- The part joins a robot's shoulder to its elbow, on one side only. Two parallel axes, 290 mm apart; both reducer faces lie in one plane.
- Shoulder reducer: output ring 110 across, spigot 85 × 3, threads for sixteen M5 on a 100 circle.
- Elbow reducer: ring 85 across, spigot 65 × 3, threads for sixteen M4 on a 77 circle.
- Each ring also has a 4 mm locating hole on its screw circle, toward the arm's front.
- Wires come through both axes in 26 mm tubes, which clip into 24 mm holes, and run along the outer side under a cover.
- A 12 mm stop pin stands toward the shoulder side, 74 mm from the shoulder axis and 97.5° round from forward.
- A 4 mm gauge pin sets each joint to its zero: the shoulder's goes through the arm 62 mm from the shoulder axis, on the side away from the elbow, and the elbow's 74 mm beyond the elbow axis.
- The wires carry 200 V, so the arm takes two M4 earth screws.
- Steady load: up to 82 N m of bending and 26 N m of twist. Peak drive torque: 315 N m.
- Indoor use, 1,000 a year.

Bending is easy for a part this wide; twist is what moves the tool, because the load hangs to one side. An open tray would be simple to cast but soft in twist. I therefore close the waist with a deck and core it out: the cavity is 66 mm wide and 13 high, with 6 mm above and below. Two 20 mm holes in the deck let the core out.

It is sand cast in A356. The outline is 136 mm wide at the shoulder, about 87 at the waist and 116 at the elbow, and 33 mm deep to the cover's rim. Above the deck an 8 mm deep channel remains for the wires' tie saddles, which are 7.5 mm high. The bundle on them is about 13 mm thick, so it rises 12.5 mm above the rim, into the cover's crown, which is 15 mm deep inside.

Both reducer seats are cut in one set-up, which keeps the axes parallel. Each hub is 11 mm thick under the screw heads. A 3 mm reamed hole holds the shank of a locating pin whose head enters the reducer.

CAD program (CadQuery, mm):

```python
"""Lower arm. x points forward, y outward to the cover and z from the shoulder to the elbow; angles run from x toward z.

The origin lies on the shoulder axis, 100 mm inboard of the reducer faces.
"""

import math
import cadquery as cq

ARM_LENGTH = 290
METRIC = {4: (0.7, 3.3, 4.5), 5: (0.8, 4.2, 5.5), 6: (1, 5, 6.6)}  # pitch, core, clear
DRAFT = 1.5
STOCK = 2.5  # on the machined faces of castings
TIGHT = 0.01
LEAD_IN = 0.5
HOME_PIN = 4  # a gauge pin through two reamed holes sets each axis to its zero
STOP_PIN = 12
STOP_PIN_HOLE = STOP_PIN - 2 * TIGHT  # reamed under size, so that every m6 pin is a press fit


def polar(r, angle, centre=(0, 0)):
    return centre[0] + r * math.cos(math.radians(angle)), centre[1] + r * math.sin(math.radians(angle))


def bolt_circle(d, count, first=0, centre=(0, 0)):
    return [polar(d / 2, first + 360 * k / count, centre) for k in range(count)]


def oblong(a0, a1, b0, b1, r):
    """A rectangle with round corners, as four circles (a, b, r)."""
    return [(a0 + r, b0 + r, r), (a1 - r, b0 + r, r), (a1 - r, b1 - r, r), (a0 + r, b1 - r, r)]


# spline, screw, inner_circle, inner_count, out_pilot
SIZE_32 = (110, 5, 100, 16, 85)
SIZE_25 = (85, 4, 77, 16, 65)
PILOT_DEPTH = 3.5
DOWEL_D = 3
DOWEL_SHANK = 6

ARM_TUBE_SEAT = 24
L_BUFFER = polar(74, 97.5)
L_HOME_R = 62
U_AXIS = (0, ARM_LENGTH)
ARM_INNER = 98
ARM_SEAT = 100
ARM_HUB = 111
ARM_RIM = 131
ARM_OUTLINE = [(0, 0, 68), (204, 115, -160), (203, 200, -160), (*U_AXIS, 58), (-203, 200, -160), (-204, 115, -160)]
ARM_COVER_SCREWS = [(side * x, z) for x, z in ((35, -51), (58, 22), (39, 105), (38, 196), (51, 280), (19, 338)) for side in (-1, 1)]
ARM_SADDLES = [(0, 136), (0, 186)]
ARM_EARTHS = [(22, ARM_LENGTH - 10), (22, 10)]
ARM_DECK, ARM_DECK_ENDS = 123, (59, 243)
ARM_BOX, ARM_BOX_WALL = oblong(-33, 33, 88, 235, 10), 6
ARM_CORE_HOLES = [(0, 108, 10), (0, 214, 10)]
HOME_LUG_R, HOME_BOSS = 74, 83  # the lugs on arm and elbow line up at the home position
ARM_LUG = (0, ARM_LENGTH + HOME_LUG_R)
ARM_PARTING = ARM_INNER + 5


def tangents(outline, grow=0):
    """An outline is a band laid anticlockwise round circles (a, b, r); r < 0 is an inside corner. Gives each arc's start, middle and end."""
    normals = []
    for (a, b, r), (a2, b2, r2) in zip(outline, outline[1:] + outline[:1]):
        normals.append(math.degrees(math.atan2(b2 - b, a2 - a) - math.acos((r - r2) / math.hypot(a2 - a, b2 - b))))
    arcs = []
    for (a, b, r), start, end in zip(outline, normals[-1:] + normals, normals):
        sweep = (end - start) % 360 if r > 0 else -((start - end) % 360)
        arcs.append([polar(r + grow, start + sweep * share, (a, b)) for share in (0, 0.5, 1)])
    return arcs


def band(outline, level, grow=0):
    wp = cq.Workplane("XZ", origin=(0, level, 0))
    if len(outline) == 1:
        a, b, r = outline[0]
        return wp.center(a, b).circle(r + grow)
    arcs = tangents(outline, grow)
    wp = wp.moveTo(*arcs[0][0])
    for arc, after in zip(arcs, arcs[1:] + arcs[:1]):
        wp = wp.threePointArc(arc[1], arc[2]).lineTo(*after[0])
    return wp.close()


def drafted(outline, parting, *ends, grow=0, draft=DRAFT):
    """A prism along y that narrows from the parting to one end or to two."""
    slope = math.tan(math.radians(draft))
    wires = [band(outline, y, grow - abs(y - parting) * slope).val() for y in sorted([parting, *ends])]
    return cq.Workplane(obj=cq.Solid.makeLoft(wires, True))


REAM_STOCK, REAM_RUN_OUT, TAP_RUN_OUT = 0.2, 1, 2  # the last in pitches


def drilled(up, level, points, d, depth):
    """Holes into a face that looks toward up."""
    wp = cq.Workplane("XZ", origin=(0, level, 0)).pushPoints(points).circle(d / 2)
    return wp.extrude(depth if up == "+Y" else -depth)


def reamed(up, level, points, d, depth):
    core = round(d - REAM_STOCK, 1)
    return drilled(up, level, points, d, depth).union(drilled(up, level, points, core, depth + REAM_RUN_OUT))


def tapped(up, level, points, d, depth):
    pitch, core, _ = METRIC[d]
    return drilled(up, level, points, d, depth).union(
        drilled(up, level, points, core, depth + TAP_RUN_OUT * pitch)
    )


def spotfaced(level, points, d, clear):
    """Counterbores from the cover side: level is the seat of the head."""
    return cq.Workplane("XZ", origin=(0, level, 0)).pushPoints(points).circle(d / 2).extrude(-clear)


def bored(level, at, d, depth, lead=LEAD_IN):
    """A bore from the reducer side, with a chamfered mouth."""
    return (
        cq.Workplane("XY", origin=(at[0], 0, at[1]))
        .polyline([
            (0, level),
            (d / 2 + lead, level),
            (d / 2, level + lead),
            (d / 2, level + depth),
            (0, level + depth),
        ])
        .close()
        .revolve(360, (0, 0, 0), (0, 1, 0))
    )


# skin
lug = drafted([(0, ARM_LENGTH + 36, 30), (*ARM_LUG, 14)], ARM_PARTING, ARM_INNER - 4, ARM_PARTING + 3)
boss = drafted([(*ARM_LUG, 7)], ARM_INNER, HOME_BOSS, draft=3)  # guides the home pin
skin = (
    drafted(ARM_OUTLINE, ARM_PARTING, ARM_INNER)
    .faces("<Y").edges().fillet(3)
    .union(drafted(ARM_OUTLINE, ARM_PARTING, ARM_RIM + STOCK))
    .union(lug.faces("<Y or >Y").edges().fillet(1.5))
    .union(boss.faces("<Y").edges().fillet(1.5))
)

# room
deck = drafted(oblong(-70, 70, *ARM_DECK_ENDS, 5), ARM_INNER, ARM_DECK, draft=3).faces(">Y").edges().fillet(3)
room = (
    drafted(ARM_OUTLINE, ARM_RIM + STOCK, ARM_HUB + 2, grow=-11)
    .faces("<Y").edges().fillet(3)
    .cut(deck)
)
for at in ARM_SADDLES:
    room = room.cut(drafted([(*at, 11)], ARM_DECK - 1, ARM_DECK + 2, draft=3))

# Hollows the waist; its two prints stand up through the deck.
core = drafted(ARM_BOX, ARM_DECK - ARM_BOX_WALL, ARM_INNER + ARM_BOX_WALL).faces("<Y").edges().fillet(3)
for hole in ARM_CORE_HOLES:
    core = core.union(drafted([hole], ARM_DECK - ARM_BOX_WALL - 1, ARM_DECK + 20))

piece = skin.cut(room).cut(core)

# rim and cover threads
piece = piece.cut(band(ARM_OUTLINE, ARM_RIM, 5).extrude(-(STOCK + 6)))
piece = piece.cut(tapped("+Y", ARM_RIM, ARM_COVER_SCREWS, 4, 8.5))

# saddles
piece = piece.cut(spotfaced(ARM_DECK, ARM_SADDLES, 24, 3))
piece = piece.cut(tapped("+Y", ARM_DECK, ARM_SADDLES, 4, 8.5))

# home pins
piece = (
    piece
    .cut(spotfaced(ARM_PARTING + 1.5, [ARM_LUG], 20, 3))
    .cut(tapped("+Y", ARM_PARTING + 1.5, [ARM_LUG], 6, 9.5))
    .cut(reamed("-Y", HOME_BOSS, [ARM_LUG], HOME_PIN, 11))
    .cut(drilled("+Y", ARM_RIM, [(0, -L_HOME_R)], HOME_PIN + 1, 18))
    .cut(reamed("-Y", ARM_INNER, [(0, -L_HOME_R)], HOME_PIN, 16))
)

# stop pin hole and earth threads
piece = piece.cut(reamed("-Y", ARM_INNER, [L_BUFFER], STOP_PIN_HOLE, ARM_DECK - ARM_INNER + 1))
piece = piece.cut(tapped("+Y", ARM_HUB, ARM_EARTHS, 4, 9))

# hubs: seat, pilot, tube seat, screw holes, dowel hole and screw face
for size, at in ((SIZE_32, (0, 0)), (SIZE_25, U_AXIS)):
    spline, screw, inner_circle, inner_count, out_pilot = size
    clear = METRIC[screw][2]
    inner_holes = bolt_circle(inner_circle, inner_count, 180 / inner_count, at)
    dowel_hole = [polar(inner_circle / 2, 0, at)]
    piece = (
        piece
        .cut(drilled("-Y", ARM_INNER - 5, [at], spline + 2, ARM_SEAT - ARM_INNER + 5))
        .cut(bored(ARM_SEAT, at, out_pilot, PILOT_DEPTH))
        .cut(bored(ARM_SEAT + PILOT_DEPTH, at, ARM_TUBE_SEAT, 10, 0.3))
        .cut(drilled("-Y", ARM_SEAT, inner_holes, clear, 14))
        .cut(reamed("-Y", ARM_SEAT, dowel_hole, DOWEL_D, DOWEL_SHANK))
        .cut(spotfaced(ARM_HUB, [at], inner_circle + 2 * 5.5, 3))
    )

result = piece
```
